Each motor of a 13 g quadcopter needs a mount that also serves as a landing foot. Heights are in mm above the floor, on the motor's axis.

- Motor: can Ø6.0, from 5.3 to 17.3; nose Ø2.2, 0.3 high. Two Ø0.6 leads leave its lower end toward the craft's centre.
- Circuit board: underside at 8.5, thickness 0.9 to 1.1, opening Ø7.6. A keyway 1.2 wide reaches 4.45 from the axis, toward the craft's centre.
- Propeller: hub Ø2.7 starts at 18.1; blades sweep above 20.8.
- Upward loads: 0.08 N of thrust from the motor, 6.5 N from the floor in a landing.
- The motor, 1.4 g, must stay in at 50 g downward; stall torque is 0.8 mN m.
- Assembly without screws or glue, 400,000 a year.

Both joints must snap or press, so the mount is moulded in PA6, which bears the bending of small spring arms.

It goes into the board from above until an Ø8.7 collar seats. Four crush ribs, Ø7.7 in the Ø7.6 opening, take up play, and a 0.8 mm key stops rotation. Two spring arms catch underneath with sloping barbs. They bend in 0.45 mm on the way, a strain of about 1.5 x 0.7 x 0.45 / 4.8² = 2 %.

The motor follows from below into a 5.9 mm bore. Its can then backs the arms, so the landing load cannot push the barbs inward. Four posts carry a 0.7 mm ring over the motor's face, which takes the thrust; its 3.3 mm hole clears nose and hub.

Two hanging tongues with 0.2 mm catches back up the press fit. Below, a closed ring forms the foot, with two notches 2.4 mm high, one of which lets the leads out.

The model, in FreeCAD:

```python
"""Motor holder. Pressed down into the board until the collar seats and two lances click under it. The motor then goes in from below, and wedges ribs and lances tight."""

import math
import FreeCAD as App
import Part
from FreeCAD import Vector

HEIGHT = 24.5
BOARD_T = 1.0
BOARD_TOP = 9.5
BOARD_UNDER = BOARD_TOP - BOARD_T
MOTOR_FACE = 17.3
DRAFT = 1
SEAT_D = 7.6  # opening for a motor holder
KEY_W = 0.8
KEY_R = 4.15
BORE_D = 5.9
SEAT_L = 6.5
SLEEVE_D = 7.4
CAP_D, CAP_T, CAP_HOLE_D = 6.4, 0.7, 3.3
POST_W, POST_ROOT_R = 2.0, 0.4
SLEEVE_TOP = 14.4
COLLAR_R, COLLAR_H, COLLAR_LAND = 4.35, 1.45, 0.35
NECK_D = 7.4
RIB_CREST_D, RIB_ARC, RIB_ANGLE, RIB_LEAD_IN = 7.7, 8, 62, 0.8
GAP_W, SLIDE_DRAFT = 2.5, 3  # gaps in the collar
LANCE_W, LANCE_ROOT, LANCE_SLIT = 1.8, 3.4, 0.7  # two spring arms that catch under the board
BARB_R, BARB_RAMP, BARB_LAND = 4.25, 1.6, 0.2
BARB_BITE, BARB_SLOPE = 0.1, 35  # the barb's top bears on any board from 0.9, and its crest clicks under one of 1.2
FOOT_D, FOOT_ROUND = 7.3, 0.3
NOTCH_W, NOTCH_H, NOTCH_R = 2.2, 2.4, 0.9  # two notches in the foot's rim
FOOT_BORE_D = 6.1  # lead-in for the motor
CATCH_H, CATCH_L, CATCH_PLAY, CATCH_ROOT = 0.2, 1.2, 0.05, 0.1  # keeps the motor in on a hard landing
TONGUE_ROOT = 8.2  # each catch is on a spring tongue that hangs from here
MOTOR_D = 6
MOTOR_L = 12
ORIGIN, Z = Vector(0, 0, 0), Vector(0, 0, 1)


def polygon(points):
    """A flat face with these corners."""
    return Part.Face(Part.makePolygon(points + points[:1]))


def turned(points, arc=360):
    """A profile of (radius, height) points, revolved about the z axis from +x."""
    return polygon([Vector(r, 0, z) for r, z in points]).revolve(ORIGIN, Z, arc)


def wall_block(inner_w, outer_w, bottom, top, angle):
    """A block through the sleeve's wall at an angle, with its widths at the inner and the outer end."""
    inner_r, outer_r = SLEEVE_D / 4, 3 * SLEEVE_D / 4
    block = polygon([
        Vector(inner_r, -inner_w / 2, bottom),
        Vector(outer_r, -outer_w / 2, bottom),
        Vector(outer_r, outer_w / 2, bottom),
        Vector(inner_r, inner_w / 2, bottom),
    ]).extrude(Vector(0, 0, top - bottom))
    return block.rotated(ORIGIN, Z, angle)


def holder_room():
    """What the holder's core forms: the motor's seat, its two catches and the notches in the foot."""
    motor_end, root = MOTOR_FACE - MOTOR_L, MOTOR_D / 2 + CATCH_ROOT
    room = turned([(0, 0), (FOOT_BORE_D / 2, 0), (BORE_D / 2, MOTOR_FACE - SEAT_L), (BORE_D / 2, MOTOR_FACE), (0, MOTOR_FACE)])
    for side in (1, -1):
        catch = polygon([
            Vector(-LANCE_W / 2, side * root, motor_end - CATCH_PLAY),
            Vector(-LANCE_W / 2, side * (MOTOR_D / 2 - CATCH_H), motor_end - CATCH_H),
            Vector(-LANCE_W / 2, side * root, motor_end - CATCH_L),
        ]).extrude(Vector(LANCE_W, 0, 0))
        room = room.cut(catch)
    notch_top = NOTCH_W - 2 * NOTCH_H * math.tan(math.radians(DRAFT))
    notch = polygon([
        Vector(-COLLAR_R, -NOTCH_W / 2, 0),
        Vector(-COLLAR_R, NOTCH_W / 2, 0),
        Vector(-COLLAR_R, notch_top / 2, NOTCH_H),
        Vector(-COLLAR_R, -notch_top / 2, NOTCH_H),
    ]).extrude(Vector(2 * COLLAR_R, 0, 0))
    notch = notch.makeFillet(NOTCH_R, [e for e in notch.Edges if e.CenterOfMass.z > NOTCH_H - 0.01 and e.Length > NOTCH_W])
    return room.fuse(notch.rotated(ORIGIN, Z, 45)).removeSplitter()


def arm_slits(angle, window, arm):
    """What frees two opposite spring arms from the holder's wall. window, arm: the heights between which each lies."""
    window_w = LANCE_W + 2 * LANCE_SLIT
    taper = SLEEVE_D * math.tan(math.radians(DRAFT))
    slits = []
    for a in (angle, angle + 180):
        opening = wall_block(window_w - taper, window_w, window[0], window[1], a)
        slits.append(opening.cut(wall_block(LANCE_W, LANCE_W - taper, arm[0], arm[1], a)))
    return Part.makeCompound(slits)


cap_top, collar_top = MOTOR_FACE + CAP_T, BOARD_TOP + COLLAR_H
lance_top, crest = (BOARD_UNDER + BARB_BITE - (r - SEAT_D / 2) * math.tan(math.radians(BARB_SLOPE)) for r in (NECK_D / 2, BARB_R))

holder = turned([(0, 0), (FOOT_D / 2, 0), (NECK_D / 2, LANCE_ROOT), (NECK_D / 2, BOARD_TOP), (COLLAR_R, BOARD_TOP), (COLLAR_R, BOARD_TOP + COLLAR_LAND),
                 (SLEEVE_D / 2, collar_top), (SLEEVE_D / 2, cap_top), (0, cap_top)])
rims = [e for e in holder.Edges if isinstance(e.Curve, Part.Circle) and (e.CenterOfMass.z < 0.01 or e.CenterOfMass.z > cap_top - 0.01)]
holder = holder.makeFillet(FOOT_ROUND, rims)

# a barb on each lance
bead = turned([(0, lance_top), (0, crest - BARB_LAND - BARB_RAMP), (NECK_D / 2, crest - BARB_LAND - BARB_RAMP),
               (BARB_R, crest - BARB_LAND), (BARB_R, crest), (NECK_D / 2, lance_top)])
barb_w = LANCE_W + LANCE_SLIT
barbs = bead.common(Part.makeBox(2 * COLLAR_R, barb_w, HEIGHT, Vector(-COLLAR_R, -barb_w / 2, 0)))
holder = holder.fuse(barbs).removeSplitter()

# lances stand up from the foot's closed ring; the tongues with the motor's catches hang down toward it
holder = holder.cut(arm_slits(0, (LANCE_ROOT, BOARD_TOP), (LANCE_ROOT, lance_top)))
holder = holder.cut(arm_slits(90, (LANCE_ROOT, TONGUE_ROOT), (MOTOR_FACE - MOTOR_L - CATCH_L, TONGUE_ROOT)))

# crush ribs on the neck, tapered below
rib = turned([(BORE_D / 2, BOARD_TOP), (BORE_D / 2, BOARD_UNDER - RIB_LEAD_IN), (NECK_D / 2, BOARD_UNDER - RIB_LEAD_IN),
              (RIB_CREST_D / 2, BOARD_UNDER), (RIB_CREST_D / 2, BOARD_TOP)], RIB_ARC)
for angle in (RIB_ANGLE, -RIB_ANGLE):
    for turn in (0, 180):
        holder = holder.fuse(rib.rotated(ORIGIN, Z, angle - RIB_ARC / 2 + turn))

# key under the part of the collar that faces the board's middle
key = Part.makeBox(KEY_R, KEY_W, BOARD_T, Vector(0, -KEY_W / 2, BOARD_UNDER))
holder = holder.fuse(key.rotated(ORIGIN, Z, 45)).removeSplitter()

# four windows leave the posts, which carry the cap ring
opening = Part.makeBox(SLEEVE_D, SLEEVE_D, MOTOR_FACE - SLEEVE_TOP, Vector(POST_W / 2, POST_W / 2, SLEEVE_TOP))
opening = opening.makeFillet(POST_ROOT_R, [e for e in opening.Edges if e.CenterOfMass.z < SLEEVE_TOP + 0.01])
cap_side = Part.makeBox(SLEEVE_D, SLEEVE_D, CAP_T, Vector(POST_W / 2, POST_W / 2, MOTOR_FACE))
cap_side = cap_side.cut(Part.makeCylinder(CAP_D / 2, CAP_T, Vector(0, 0, MOTOR_FACE)))
for angle in (0, 90, 180, 270):
    holder = holder.cut(opening.rotated(ORIGIN, Z, angle))
    holder = holder.cut(cap_side.rotated(ORIGIN, Z, angle))

# gaps in the collar, under the posts
gap_inner_w = GAP_W - SLEEVE_D * math.tan(math.radians(SLIDE_DRAFT))
for angle in (0, 90, 180, 270):
    holder = holder.cut(wall_block(gap_inner_w, GAP_W, BOARD_TOP, collar_top, angle))

holder = holder.cut(holder_room())
holder = holder.cut(Part.makeCylinder(CAP_HOLE_D / 2, 2 * CAP_T, Vector(0, 0, cap_top - 2 * CAP_T)))

result = holder.removeSplitter()
Part.show(result)
```
